Design the driven gear of a small rotor drive, ratio 4 to 1, shafts at right angles. Heights are from the arm's rim, radii from the rotor's axis.

The brass pinion has 9 teeth, module 0.4, 20 degrees, profile shift +0.3. Its axis is at height 5.8 mm, and its teeth run from radius 6.0 to 8.8 mm. The steel rotor shaft has a knurled seat of 1.7 mm, 1.8 over the crests, which starts on the shaft head's face at 1.2 mm. An oiled bronze bush, 3 mm across, begins at 4.42 mm; the gear runs against it and passes on the rotor's lift, 0.5 N. The housing's inner radius is 8.4 mm at the rim and narrows to 8.2 mm at the height of the teeth, and its floor is at 1.2 mm, open round the shaft's head.

Torque is 4.2 mN m continuous and 6 mN m peak, at up to 8,700 rpm. Nobody will adjust the mesh. Yearly need: 800,000.

Four to one on 9 teeth means 36 teeth, which stand on the gear's face. Acetal runs well against brass and bronze, and at 800,000 a year the teeth come straight from the mould, sunk in one half.

The usable face is narrow. Inside radius 6.77 mm the pinion has no involute left to roll on, and toward the outside the teeth grow pointed: at 7.8 mm their tips are 0.19 mm wide. So they run from 6.85 to 7.8 mm, well within the pinion's length, and the motor may sit a little in or out. Peak tooth load is 6 / 7.3 = 0.8 N. Backlash is 0.14 mm, and tips clear roots by 0.18 mm.

A 1.0 mm web with six holes carries the teeth. The hub, 3.8 mm across, fills the height from the shaft's head to 4.4 mm, leaving 0.02 mm for oil under the bush. Its 1.66 mm bore presses on the knurl and has a lead-in below.

CAD program (build123d, mm):

```python
"""Crown gear."""

import math
from build123d import *

DRAFT = 1
RIB_DRAFT = 0.6
GRIP = 0.04
LEAD_IN = 0.3
MOTOR_Z = 5.8
MODULE, PINION_TEETH, CROWN_TEETH, PINION_SHIFT, PRESSURE_ANGLE, BACKLASH = 0.4, 9, 36, 0.3, 20, 0.14
CROWN_R, CROWN_TIP, CROWN_ROOT, CROWN_WEB = (6.85, 7.8), 1.6, 2.5, 1.0  # tip and root: below the motor's axis
CROWN_D, CROWN_HUB_D, CROWN_HUB_Z = 15.8, 3.8, (1.2, 4.4)
GEAR_SEAT_D = 1.7


def lean(height, draft=DRAFT):
    return abs(height) * math.tan(math.radians(draft))


def whole(half):
    """A symmetric outline from its right half."""
    return [*half, *((-c[0], *c[1:]) for c in reversed(half))]


def outline(corners, z=0, inset=0):
    """A wire through anticlockwise corners (x, y, radius), moved inward by inset."""
    spots, runs = [Vector(c[0], c[1], z) for c in corners], []
    for k, corner in enumerate(corners):
        come, go = (spots[k] - spots[k - 1]).normalized(), (spots[(k + 1) % len(spots)] - spots[k]).normalized()
        turn = math.atan2(come.cross(go).Z, come.dot(go))
        inward = Vector(-come.Y - go.Y, come.X + go.X).normalized()
        spot = spots[k] + inward * (inset / math.cos(turn / 2))
        if len(corner) < 3 or not corner[2]:
            runs.append([spot])
            continue
        radius = max(corner[2] - math.copysign(1, turn) * inset, 0.3)
        reach, rise = radius * math.tan(abs(turn) / 2), math.copysign(radius * (1 / math.cos(turn / 2) - 1), turn)
        runs.append([spot - come * reach, spot + inward * rise, spot + go * reach])
    edges = []
    for run, following in zip(runs, runs[1:] + runs[:1]):
        edges += [Edge.make_three_point_arc(*run)] if len(run) == 3 else []
        edges.append(Edge.make_line(run[-1], following[0]))
    return Wire(edges)


def peg(x, y, root, tip, d, draft=RIB_DRAFT, at=Plane.XY, tip_d=None):
    """A boss or a cored hole, d across at its root, that narrows toward its tip."""
    plane = Plane(at.from_local_coords((x, y, root)), x_dir=at.x_dir, z_dir=at.z_dir * math.copysign(1, tip - root))
    tip_d = tip_d or d - 2 * lean(tip - root, draft)
    return Solid.make_cylinder(d / 2, abs(tip - root), plane) if tip_d == d else Solid.make_cone(d / 2, tip_d / 2, abs(tip - root), plane)


def led_in(x, y, mouth, end, d, lead=LEAD_IN, draft=0, at=Plane.XY):
    """A round from its mouth to its end: a bore that flares there by lead or, with a negative lead, a pin with a chamfered tip."""
    knee = mouth + math.copysign(lead, end - mouth)
    return peg(x, y, mouth, knee, d + 2 * lead, at=at, tip_d=d).fuse(peg(x, y, knee, end, d, draft, at))


ALONG_X = Plane.YZ  # (y, z) outlines, levels along x
BASE_R = MODULE * PINION_TEETH / 2 * math.cos(math.radians(PRESSURE_ANGLE))


def pinion_half_angle(radius):
    """Half the angle, in radians, that a tooth of the pinion spans at a radius."""
    angle, standard = math.acos(min(BASE_R / radius, 1)), math.radians(PRESSURE_ANGLE)
    return (math.pi / 2 + 2 * PINION_SHIFT * math.tan(standard)) / PINION_TEETH + math.tan(standard) - standard - math.tan(angle) + angle


def crown_tooth_section(radius):
    """At each radius the crown gear is a rack that rolls on another circle of the pinion."""
    rolling = radius * PINION_TEETH / CROWN_TEETH
    slope = math.tan(math.acos(BASE_R / rolling))
    half = math.pi * radius / CROWN_TEETH - rolling * pinion_half_angle(rolling) - BACKLASH / 2
    tip, root = (half + (depth - rolling) * slope for depth in (CROWN_TIP, CROWN_ROOT))
    return ALONG_X * outline(whole([(root, MOTOR_Z - CROWN_ROOT), (tip, MOTOR_Z - CROWN_TIP)]), radius)


web_top = MOTOR_Z - CROWN_ROOT
tooth = Solid.make_loft([crown_tooth_section(r) for r in CROWN_R], ruled=True)
with BuildPart() as gear:
    with BuildSketch(Plane.XY.offset(web_top)):
        Circle(CROWN_D / 2)
        with PolarLocations(4.1, 6):
            Circle(1.3, mode=Mode.SUBTRACT)
    extrude(amount=-CROWN_WEB)
    add(peg(0, 0, *CROWN_HUB_Z, CROWN_HUB_D, 0))
    with PolarLocations(0, CROWN_TEETH):
        add(tooth)
    add(led_in(0, 0, *CROWN_HUB_Z, GEAR_SEAT_D - GRIP), mode=Mode.SUBTRACT)

result = gear.part
```
